- Job: centre the top of a gripper's passage tube and keep the tube from rising.
- Datum: middle of the underside, z up, angles from +X.
- Housing: round seat 32 mm wide and 2.5 mm deep; M2.5 threads at 90, 210 and 330° on a 24 mm circle.
- Tube: shoulder 11.4 mm across from z 0 to 1, then 9.5 mm upward. It stands on its own foot and must not be clamped.
- Jaws at 30, 150 and 270°: 8 mm wide, passing through this level; their inner ends move between radius 12 and 8.
- Below: a moving wedge rises to z −0.5.
- Above: rubber folds hang down to z 3.6, and a rubber lip rests on the top face round the tube.
- Some damp and dust may get in.
- Quantity: 1,500 a year.

With a wedge 0.5 mm below and rubber 1.1 mm above the seat, the part has to be a flat plate that fills the 2.5 mm recess and no more. The screws are therefore countersunk, with their heads flush.

It is turned and bored from stainless 303 bar, which cuts freely and needs no plating, then notched on a mill and passivated.

The outside is 31.92 mm in the 32 mm seat, and the bore 9.55 mm round the 9.5 mm tube, so the seat sets the tube's position. Underneath, a recess 12 mm wide and 1.2 mm deep covers the tube's shoulder with 0.2 mm to spare. The tube is kept down without being clamped.

Three notches, 9 mm wide, start at radius 7. They leave the jaws about 0.5 mm on each side and 1 mm at the inner end when closed. The screws sit between the notches, where the plate is whole.

CAD program (CadQuery, mm):

```python
"""Flange."""

import cadquery as cq

JAW_ANGLES = (270, 30, 150)
SCREW_ANGLES = (330, 90, 210)  # between the jaws
EDGE = 0.3  # general chamfer
FLANGE_CIRCLE = 24
FLANGE_D, FLANGE_T, FLANGE_PLAY = 32, 2.5, 0.08
NOTCH_W, NOTCH_R, NOTCH_CORNER = 9, 7, 2.2
FLANGE_CLEAR, FLANGE_SINK_D = 2.9, 5.6
FLANGE_BORE_D = 9.55  # centres the top of the tube
FLANGE_RECESS_D, FLANGE_RECESS_DEPTH = 12, 1.2  # keeps the tube down by its shoulder


r, bore, recess = (FLANGE_D - FLANGE_PLAY) / 2, FLANGE_BORE_D / 2, FLANGE_RECESS_D / 2
flange = (
    cq.Workplane("XZ")
    .polyline([(recess + EDGE, 0), (r - EDGE, 0), (r, EDGE), (r, FLANGE_T), (bore, FLANGE_T), (bore, FLANGE_RECESS_DEPTH),
               (recess, FLANGE_RECESS_DEPTH), (recess, EDGE)])
    .close()
    .revolve(360, (0, 0, 0), (0, 1, 0))
)

# the jaws run in through three notches
notches = (
    cq.Workplane("XY")
    .polarArray(NOTCH_R + r / 2, JAW_ANGLES[0], 360, len(JAW_ANGLES))
    .rect(r, NOTCH_W)
    .extrude(FLANGE_T)
    .edges("|Z")
    .fillet(NOTCH_CORNER)
)
flange = flange.cut(notches)

flange = (
    flange.copyWorkplane(cq.Workplane("XY", origin=(0, 0, FLANGE_T)))
    .polarArray(FLANGE_CIRCLE / 2, SCREW_ANGLES[0], 360, len(SCREW_ANGLES))
    .cskHole(FLANGE_CLEAR, FLANGE_SINK_D, 90)
)

result = flange
```
